An uncrewed aircraft's pod hangs from its wing at two cross frames. This is the front one. Two are needed a year.

Measure x from the centre line and z from the ground, in mm.

- Fit inside the pod skin: about 845 wide, from z 391 to 1,395.
- Pass four floor rails, 25.4 × 76.2, with tops at z 700 and centres at x ±45 and ±175.
- Pass two 25.4 square tubes centred at x ±140, z 1,150.
- Take a riveted angle under each rail and each tube, six in all, its hole 14.5 below the rail or tube.
- Hold two wing blocks centred at x ±200, z 1,342, each by four M8 screws on a 48 × 40 rectangle.
- Take a sensor bracket's two 4.8 rivets at x -90 and -50, z 418.
- Carry 6.8 kN downward from the rails to the wing blocks.
- Leave open space for equipment and cables.

The load runs down the frame's plane, so a flat plate suits it. Only the wing bolts stand off it, 14 mm ahead of the plate's middle: 3.4 kN × 14 mm = 48 N m a side. The blocks, clamped to the wing through spacers far stiffer than the plate, take this bending. It is laser-cut from 3.04 mm 6061-T6, with no forming tool.

A ring about 45 mm deep follows the skin. A floor beam leaves 24 mm under the rails and 12 mm over them. A second beam, 66 mm deep, holds the upper tubes.

Two 20 mm ties run between these beams at x ±150. Even if the ring carried nothing, their mean tension would be 6,800 N / (2 × 20 × 3.04 mm²) = 56 MPa. Broad corner webs take the load on to the wing blocks; a 120 × 130 mm window lightens each.

The tube openings have 0.3 mm of room a side, because extruded tube varies. The angles' rivet holes are drilled in a jig. The two bracket holes are reamed to 4.97 mm together with the bracket, so they line up.

The model, in build123d:

```python
"""Front wing frame, drawn flat: the model's y is the brief's z, and its z runs through the plate from the rear face forward."""

import math
from functools import cache
from build123d import *

GLUE = 0.1
SEAT = 0.3
DRAFT = 0.025                                 # slope of formed walls at their parting
THIN = 1.52
SHEET = 3.04
PLATE = 4.76
HEAVY = 19.05
FOLD = 2                                      # inside radius in soft sheet
POD_WALL = 3.2
RIVET = 4.9
RIVET_REAM = 4.97                             # its hole where a row is reamed through both pieces: ISO 15977 asks 4.9 to 5
X = Vector(1, 0, 0)
Y = Vector(0, 1, 0)
Z = Vector(0, 0, 1)
CHINE = 828
POD = ((-1650, 8, 1, 820, CHINE, 836, 0.55, 0.55), (-1640, 22, 2, 796, CHINE, 848, 0.55, 0.55), (-1595, 50, 4, 742, CHINE, 876, 0.55, 0.5),
       (-1480, 108, 8, 686, CHINE, 948, 0.55, 0.42), (-1200, 241, 14, 568, CHINE, 1112, 0.58, 0.43), (-880, 364, 20, 452, CHINE, 1292, 0.68, 0.5),
       (-500, 431, 26, 394, CHINE, 1466, 0.79, 0.61), (-272, 443, 110, 388, CHINE, 1520, 0.78, 0.68), (-36, 439, 240, 388, 870, 1424, 0.78, 0.67),
       (300, 423, 280, 388, 950, 1392, 0.8, 0.63), (650, 391, 270, 392, 1010, 1382, 0.78, 0.62), (980, 338, 200, 414, 1060, 1382, 0.68, 0.62),
       (1400, 267, 30, 630, 1110, 1378, 0.58, 0.6), (1900, 191, 12, 915, 1170, 1360, 0.55, 0.55), (2300, 157, 10, 1012, 1180, 1337, 0.55, 0.55),
       (2660, 141, 8, 1040, 1180, 1320, 0.56, 0.56))
FRAME_RIM = 45
SILL = 4
RAIL = (25.4, 76.2, 1.6)
RAIL_X = (-175, -45, 45, 175)
FLOOR_Z = 700
FLOOR_BEAM, FRONT_FLOOR_BEAM, FRONT_FRAME_RIM = (12, 24), (-SILL, 46), 30   # over and under the rails; this frame has FLOOR_BEAM and FRAME_RIM, and the FRONT values are for a frame at y < 0
FRAME_TIE, FRAME_TIE_X = 20, {"front": 150, "rear": 110}   # the front floor beam hangs from the wing, and the rear one is tied down to its rim
LONGERON = (25.4, 25.4, 1.6)
LONGERON_X = 140
LONGERON_Z = 1150
FRAME_WINDOWS = {"Front skid frame": ((1, 0, LONGERON_Z - 5, 210, 34, 16), (2, 490, LONGERON_Z - 5, 140, 34, 16)), "Front wing frame": ((2, 550, LONGERON_Z + 60, 120, 130, 16),)}
TAIL_TUBE, TAIL_TUBE_Y, THRUST_Z = (101.6, 1.6), 535, 1180
CRUISE_Y, BULKHEAD = 2465, 12.7               # mounting face of the cruise motor
WING_BOLT_X = 200
FITTING = (76.2, 25.4, 70)
CLEAT, CLEAT_WIDE, CLEAT_RIVET = (25.4, 1.6), 24, 14.5   # angles that set each frame's station and tie it to the tubes
BOW_Y = (-490, 1050)
WING_BOLT_Y = {"front": 210, "rear": 530}
JOINER_Z = {"front": (1425, 1452, 1530, 1552), "rear": (1407, 1432, 1486, 1506)}   # underside, two bolt rows, top
SPACER = {"front": 60, "rear": 41, "pod": 48}
POST = (18, 36)
MOTOR_PLATE = 6.35
RADAR_X = -70
RADAR_Z = 404
RADAR_BRACKET = (70, 100, 24)


def bezier(p, t):
    return p[0] * (1 - t) ** 3 + p[1] * (3 * t * (1 - t) ** 2) + p[2] * (3 * t * t * (1 - t)) + p[3] * t ** 3


def heading(p, t):
    return ((p[1] - p[0]) * (1 - t) ** 2 + (p[2] - p[1]) * (2 * t * (1 - t)) + (p[3] - p[2]) * t * t).normalized()


def through(q):
    """Control points of the chain of cubics that passes through the points q, three steps to a cubic."""
    out = [q[0]]
    for a, b, c, d in (q[k:k + 4] for k in range(0, len(q) - 1, 3)):
        out += [(a * -5 + b * 18 - c * 9 + d * 2) / 6, (a * 2 - b * 9 + c * 18 - d * 5) / 6, d]
    return out


def solve(rising, target, low=0.0, high=1.0):
    for _ in range(26):
        mid = (low + high) / 2
        low, high = (mid, high) if rising(mid) < target else (low, mid)
    return mid


def faired(rows, section):
    """Control net of a smooth loft through section(row) that never overshoots a row."""
    steps = [math.dist(a[:6], b[:6]) ** 0.7 for a, b in zip(rows, rows[1:])]
    rates = [[(v - u) / h for u, v in zip(a, b)] for a, b, h in zip(rows, rows[1:], steps)]
    slopes = [rates[0], *([2 * p * q / (p + q) if p * q > 0 else 0 for p, q in zip(a, b)] for a, b in zip(rates, rates[1:])), rates[-1]]
    net, nudge = [], 1e-3
    for row, slope, before, after in zip(rows, slopes, [0, *steps], [*steps, 0]):
        here, ahead = section(row), section([v + nudge * s for v, s in zip(row, slope)])
        net += [[p + (q - p) * (h / 3 / nudge) for p, q in zip(here, ahead)] for h in (-before, 0, after)]
    return net[1:-1]


def on_net(net, u, v):
    """Point and outward normal, u rows along and v curves round."""
    i, j = min(int(u), len(net) // 3 - 1), min(int(v), len(net[0]) // 3 - 1)
    patch = [row[3 * j:3 * j + 4] for row in net[3 * i:3 * i + 4]]
    along, around = [bezier(row, v - j) for row in patch], [bezier(column, u - i) for column in zip(*patch)]
    return bezier(along, u - i), heading(along, u - i).cross(heading(around, v - j)).normalized()


def at_station(net, y, v):
    j = min(int(v), len(net[0]) // 3 - 1)
    line = [bezier([p.Y for p in row[3 * j:3 * j + 4]], v - j) for row in net]
    i = max(k for k in range(0, len(line) - 1, 3) if line[k] <= y)
    return on_net(net, i // 3 + solve(lambda t: bezier(line[i:i + 4], t), y), v)


def hull_section(row, chine):
    y, wide, deck, keel, mid, crown, below, above = row
    shoulder, down, up = deck + above * (wide - deck), below * (mid - keel), above * (crown - mid)
    flank = [(0, keel), (below * wide, keel + DRAFT * below * wide), (wide - chine * down, mid - down), (wide, mid), (wide - chine * up, mid + up)]
    return [Vector(x, y, z) for x, z in flank + [(x, crown - DRAFT * x) for x in (shoulder, deck, deck * 2 / 3, deck / 3, 0)]]


@cache
def hull_net(rows, wall=0):
    """Net of the right half of a hull, or of the room one wall inside it. The end faces lean in for draft."""
    net = faired(rows, lambda row: hull_section(row, DRAFT if rows == POD else 0))
    if wall:
        spots = [[p - n * wall for p, n in (on_net(net, i / 3, j / 3) for j in range(len(net[0])))] for i in range(len(net))]
        net = list(zip(*(through(column) for column in zip(*(through(row) for row in spots)))))
        net = [[Vector(0, p.Y, p.Z) if j in (0, len(row) - 1) else p for j, p in enumerate(row)] for row in net]
    for end, way in ((0, 1), (-1, -1)):
        rim = [p + (q - p) * ((rows[end][0] + way * wall - p.Y) / (q.Y - p.Y)) for p, q in zip(net[end], net[end + way])]
        net[end] = [p + Y * way * 2 * DRAFT * p.X for p in rim]
    return net


def arcs(points):
    """Arcs through every three points, or a line where they are in line."""
    return [Edge.make_three_point_arc(a, b, c) if (b - a).cross((c - a).normalized()).length > 0.02 else Edge.make_line(a, c)
            for a, b, c in zip(points[::2], points[1::2], points[2::2])]


def hull_face(rows, wall, y, thickness, gap=GLUE, rim=0):
    """Outline, as (x, z), of a plate that stands across a hull from y to y + thickness; with rim, of the opening in a ring frame."""
    girth = [k / 18 for k in range(37)] + [2.5, 3]
    half = []
    for p, n in (at_station(hull_net(rows, wall), y + thickness / 2, v) for v in girth):
        inset = (gap + abs(n.Y) * thickness / 2) / (n.X ** 2 + n.Z ** 2)
        half.append(Vector(p.X - n.X * inset if p.X > 1e-6 else 0, p.Z - n.Z * inset))
    wide, mid, high = max(p.X for p in half), (half[0].Y + half[-1].Y) / 2, (half[-1].Y - half[0].Y) / 2
    half = [Vector(p.X * (1 - rim / wide), mid + (p.Y - mid) * (1 - rim / high)) for p in half]
    return Face(Wire(arcs(half) + arcs([Vector(-p.X, p.Y) for p in half[::-1]])))


def spot(frame, *point):
    return (frame * Pos(*point)).position


def on_grid(wide, long):
    return [Vector(x * wide / 2, y * long / 2) for x in (-1, 1) for y in (-1, 1)]


SKID_FRAME_Y = [y - HEAVY / 2 - PLATE for y in BOW_Y]
WING_FRAME_Y = {spar: y + FITTING[1] / 2 for spar, y in WING_BOLT_Y.items()}
MOTOR_BULKHEAD_Y = CRUISE_Y - MOTOR_PLATE - POST[1] - BULKHEAD
FITTING_BOLTS = on_grid(48, 40)
CLEAT_FACES = {"Rear skid frame": (SKID_FRAME_Y[1], -1), "Rear wing frame": (WING_FRAME_Y["rear"] + SHEET, 1), "Front wing frame": (WING_FRAME_Y["front"] + SHEET, 1),
               "Front skid frame": (SKID_FRAME_Y[0] + PLATE, 1)}
TAIL_CLEAT_FACES = {"Rear wing frame": CLEAT_FACES["Rear wing frame"], "Rear skid frame": (SKID_FRAME_Y[1] + PLATE, 1), "Motor bulkhead": (MOTOR_BULKHEAD_Y, -1)}
CLEAT_HOLES = [(Vector(CLEAT_RIVET, CLEAT[1], CLEAT_WIDE / 2), -Y, RIVET, 5), (Vector(CLEAT[1], CLEAT_RIVET, CLEAT_WIDE / 2), -X, RIVET, 5)]   # into the tube, into the frame
RADAR_SEAT = Pos(RADAR_X, WING_FRAME_Y["front"] - RADAR_BRACKET[1] / 2 - FOLD - THIN, RADAR_Z)
RADAR_RIVETS = [(Vector(x, RADAR_BRACKET[1] / 2 + FOLD, RADAR_BRACKET[2] - 10), Y, RIVET_REAM, 5) for x in (-20, 20)]


def fitting_centre(spar, hand):
    return Vector(hand * WING_BOLT_X, WING_BOLT_Y[spar], JOINER_Z[spar][0] - SPACER["pod"] - FITTING[2] / 2)


def cleat_seat(heel, along, out):
    return Plane(Vector(heel) - along.cross(out) * CLEAT_WIDE / 2, along, along.cross(out)).location


def frame_cleats(frame):
    y, way = CLEAT_FACES[frame]
    heels = [(x, y, FLOOR_Z - RAIL[1]) for x in RAIL_X] + [(x, y, LONGERON_Z - LONGERON[1] / 2) for x in (-LONGERON_X, LONGERON_X)]
    return [cleat_seat(heel, Y * way, -Z) for heel in heels]


def tail_cleats(frame):
    return [cleat_seat(Vector(0, y, THRUST_Z) + out * TAIL_TUBE[0] / 2, Y * way, out) for name, (y, way) in TAIL_CLEAT_FACES.items() if name == frame for out in (X, Z, -X, -Z)]


def cleat_holes(seats):
    """Cuts the holes for the cleats' rivets out of the frame being sketched."""
    with Locations(*((p.X, p.Z) for p in (spot(seat, CLEAT_HOLES[1][0]) for seat in seats))):
        Circle(RIVET / 2, mode=Mode.SUBTRACT)


def rail_seats(gap=SEAT):
    with Locations(*((x, FLOOR_Z - RAIL[1] / 2) for x in RAIL_X)):
        RectangleRounded(RAIL[0] + 2 * gap, RAIL[1] + 2 * gap, 2.5, mode=Mode.SUBTRACT)


def tail_tube_seat(gap=SEAT):
    with Locations((0, THRUST_Z)):
        Circle(TAIL_TUBE[0] / 2 + gap, mode=Mode.SUBTRACT)


def ring_frame(name, y, thick, webs, holes):
    """A ring with a floor beam and an upper beam; webs are further rectangles (x, z, width, height) left standing."""
    (over, under), rim = (FRONT_FLOOR_BEAM, FRONT_FRAME_RIM) if y < 0 else (FLOOR_BEAM, FRAME_RIM)
    floor = (0, FLOOR_Z + (over - RAIL[1] - under) / 2, 1000, over + RAIL[1] + under)
    with BuildPart() as part:
        with BuildSketch(mode=Mode.PRIVATE) as windows:
            add(hull_face(POD, POD_WALL, y, thick, rim=rim))
            for x, z, wide, high in [floor, (0, LONGERON_Z - 5, 1000, 66), *webs] + [(0, THRUST_Z, 150, 150)] * (y > TAIL_TUBE_Y):
                with Locations((x, z)):
                    Rectangle(wide, high, mode=Mode.SUBTRACT)
        with BuildSketch():
            add(hull_face(POD, POD_WALL, y, thick))
            add([face for face in windows.faces() if face.area > 3000], mode=Mode.SUBTRACT)
            rail_seats()
            with Locations((-LONGERON_X, LONGERON_Z), (LONGERON_X, LONGERON_Z)):
                RectangleRounded(LONGERON[0] + 2 * SEAT, LONGERON[1] + 2 * SEAT, 2.5, mode=Mode.SUBTRACT)
            if y > TAIL_TUBE_Y:
                tail_tube_seat()
            cleat_holes(frame_cleats(name) + tail_cleats(name))
            for count, pitch, z, *window in FRAME_WINDOWS.get(name, ()):
                with Locations((0, z)), GridLocations(pitch, 0, count, 1):
                    RectangleRounded(*window, mode=Mode.SUBTRACT)
            for x, z, d in holes:
                with Locations((x, z)):
                    Circle(d / 2, mode=Mode.SUBTRACT)
        extrude(amount=thick)
    return part.part


spar = "front"

holes = [(hand * WING_BOLT_X + p.X, fitting_centre(spar, 1).Z + p.Y, 8.4) for hand in (-1, 1) for p in FITTING_BOLTS]
holes += [(p.X, p.Z, RIVET_REAM) for p in (spot(RADAR_SEAT, hole[0]) for hole in RADAR_RIVETS) if spar == "front"]
webs = [(hand * (WING_BOLT_X + 105), LONGERON_Z + 200, 300, 400) for hand in (-1, 1)]
end = LONGERON_Z if spar == "front" else 0
webs += [(hand * FRAME_TIE_X[spar], (FLOOR_Z + end) / 2, FRAME_TIE, abs(end - FLOOR_Z)) for hand in (-1, 1)]

result = ring_frame(f"{spar.capitalize()} wing frame", WING_FRAME_Y[spar], SHEET, webs, holes)
```
